Behind a robot's upper arm runs a rod that keeps the wrist level. This part is its middle; threaded studs and ball-joint eyes complete it.

- Between the eyes' centres: 660 mm.
- A stud goes into each end, with a spigot 13.8 mm in diameter and 20 mm long, and an 18 mm collar that rests on the end face. The two collars rest 508 mm apart.
- Load along the rod: 350 N either way in use; 3.9 kN if the linkage runs onto its stop.
- The rod's length is set by turning the whole of it, so studs and middle must not slip.
- It is exposed, and cartons and forks will strike it.
- One per robot, 300 a year.

A tube is the natural middle for two spigots. I choose S235, 22 mm outside with a 4 mm wall, sawn to 508 mm.

The 14 mm bore takes the 13.8 mm spigots with a little play. The outside stands 2 mm beyond the 18 mm collars all round, and that step gives a fillet weld its seat. Welded studs can't slip when the rod is turned.

Buckling isn't the limit. With I = 9,600 mm⁴ and 660 mm between eyes, the rod holds π²EI/L² = 46 kN, against 3.9 kN at worst. The wall is heavier than the load needs because of the knocks: a dent in a thin tube would bend it and tilt the wrist.

The bore is used as drawn, and the saw is the only tool that shapes the tube.

CAD program (build123d, mm):

```python
"""Rear rod."""

from types import SimpleNamespace as Sizes
from build123d import *

UPPER_ARM = 660
ROD_END = Sizes(bore=12, ball=22, width=16, eye=32, housing=12, length=50, shank=17.5, collar=22, thread=22)  # ISO 12240-4, series K, size 12
REAR_TUBE = (22, 4)
ROD_PLUG = Sizes(spigot=13.8, inside=20, collar=18, collar_length=10, flats=15, flat_length=7, stud=36, screw=12, gap=26, relief=4, relief_depth=1.3)


def tube_length(centres):
    return centres - 2 * (ROD_END.length + ROD_PLUG.gap)


size = REAR_TUBE
centres = UPPER_ARM

with BuildPart() as tube:
    with BuildSketch():
        Circle(size[0] / 2)
        Circle(size[0] / 2 - size[1], mode=Mode.SUBTRACT)
    extrude(amount=tube_length(centres))

result = tube.part
```
